Please design the driven wheel for the hind feet of a small rolling toy. It turns freely on a fixed 3 mm steel pin at about 80 rpm. Measure z along the pin from the leg's seam.

The leg's bosses face each other at z 0.2 and z 11.9, and the wheel runs between them. A rubber tyre, 30 mm outside and 24.2 inside, sits from z 0.5 to 7.5. It has six half-round grooves of 0.8 mm radius, evenly spaced on a 25 mm circle, and must not creep round. The drive comes from a nylon idler of 30 teeth, module 0.8 and 20° pressure angle, at z 8.3 to 11.6; its axis is 21.6 mm from the pin.

Drive torque reaches 0.11 N m, and a backward shove that makes the tyre skid brings 0.35 N m. A child leaning on the toy puts 29 N on the tyre. Expect dust and a little grease. We need 300,000 a year.

A centre distance of 21.6 mm at module 0.8 makes 54 teeth in all, so the wheel has 24. I mould gear and rim as one piece in acetal: it runs well on steel and against nylon, and no joint has to carry the torque.

At 0.35 N m the tooth force is 0.35 / 0.0096 = 36 N, or about 41 MPa at the root over 3.3 mm of face, which acetal can bear in a rare shove. The bore is 3.16 mm and 11.1 mm long, so 29 N gives under 1 MPa on the pin, and the long hub keeps the wheel upright.

The rim is 25 mm across, so the tyre is stretched on by about 3%. Six half-round ribs enter its grooves and stop it creeping.

A solid wheel would sink and go out of round as it cooled. I core it from both sides, leaving walls of 1.7 to 2 mm and a 2 mm web between rim and gear.

CAD program (build123d, mm):

```python
"""Wheel. A cored rim with ribs that key the tyre, and its gear."""

import math
from build123d import *

IDLER_PIN = (3, 18)
RIM_D = 25
TYRE_W = 7
LEG_MODULE = 0.8
WHEEL_TEETH = 24
LEG_GEAR_Z = 8.3
LEG_GEAR_W = 3.3
MODULE = 0.5
BACKLASH = 0.1


def polar(r, angle, centre=(0, 0)):
    return centre[0] + r * math.cos(math.radians(angle)), centre[1] + r * math.sin(math.radians(angle))


def rod(at, z0, z1, d):
    return Solid.make_cylinder(d / 2, abs(z1 - z0), Plane((*at, min(z0, z1))))


def turned(profile):
    """A solid of revolution about z from (radius, z) points."""
    return Solid.revolve(Face(Wire.make_polygon([(r, 0, z) for r, z in profile])), 360, Axis.Z)


def gear(module, teeth, shift=0.0):
    """Involute teeth of 20 degrees, the first on the x axis."""
    pitch, pressure = module * teeth / 2, math.radians(20)
    base, tip, root = pitch * math.cos(pressure), pitch + module * (1 + shift), pitch - module * (1.25 - shift)
    involute = lambda a: math.tan(a) - a
    thick = module * (math.pi / 2 + 2 * shift * math.tan(pressure)) - BACKLASH * module / MODULE / 2
    half = lambda r: math.degrees(thick / 2 / pitch + involute(pressure) - involute(math.acos(min(base / r, 1))))
    foot, edges = max(base, root), []
    flank = [(r, half(r)) for r in (foot, (foot + tip) / 2, tip)]
    for k in range(teeth):
        a, b = 360 * k / teeth, 360 * (k + 1) / teeth
        edges += [Edge.make_three_point_arc(*(polar(r, a + s * w) for r, w in flank)) for s in (1, -1)]
        edges += [Edge.make_line(polar(tip, a - half(tip)), polar(tip, a + half(tip))), Edge.make_line(polar(root, a + half(foot)), polar(root, b - half(foot)))]
        edges += [Edge.make_line(polar(root, a + s * half(foot)), polar(foot, a + s * half(foot))) for s in (1, -1) if foot > root]
    return Face(Wire(edges))


LEG_GEAR_TOP = LEG_GEAR_Z + LEG_GEAR_W
TYRE_Z = 0.5

top = TYRE_Z + TYRE_W
with BuildPart() as part:
    with BuildSketch(Plane.XY.offset(TYRE_Z)):
        Circle(RIM_D / 2)
        with PolarLocations(RIM_D / 2, 6):
            Circle(0.8)
    extrude(amount=TYRE_W)
    with BuildSketch(Plane.XY.offset(top)):
        add(gear(LEG_MODULE, WHEEL_TEETH))
    extrude(amount=LEG_GEAR_TOP - top)
    add(turned([(3.4, 0), (RIM_D / 2 - 1.7, 0), (RIM_D / 2 - 1.8, top - 1.8), (3.5, top - 1.8)]), mode=Mode.SUBTRACT)
    add(turned([(3.5, top + 0.2), (6.6, top + 0.2), (6.7, 13), (3.4, 13)]), mode=Mode.SUBTRACT)
    add(rod((0, 0), 0, 20, IDLER_PIN[0] + 0.16), mode=Mode.SUBTRACT)

result = part.part
```
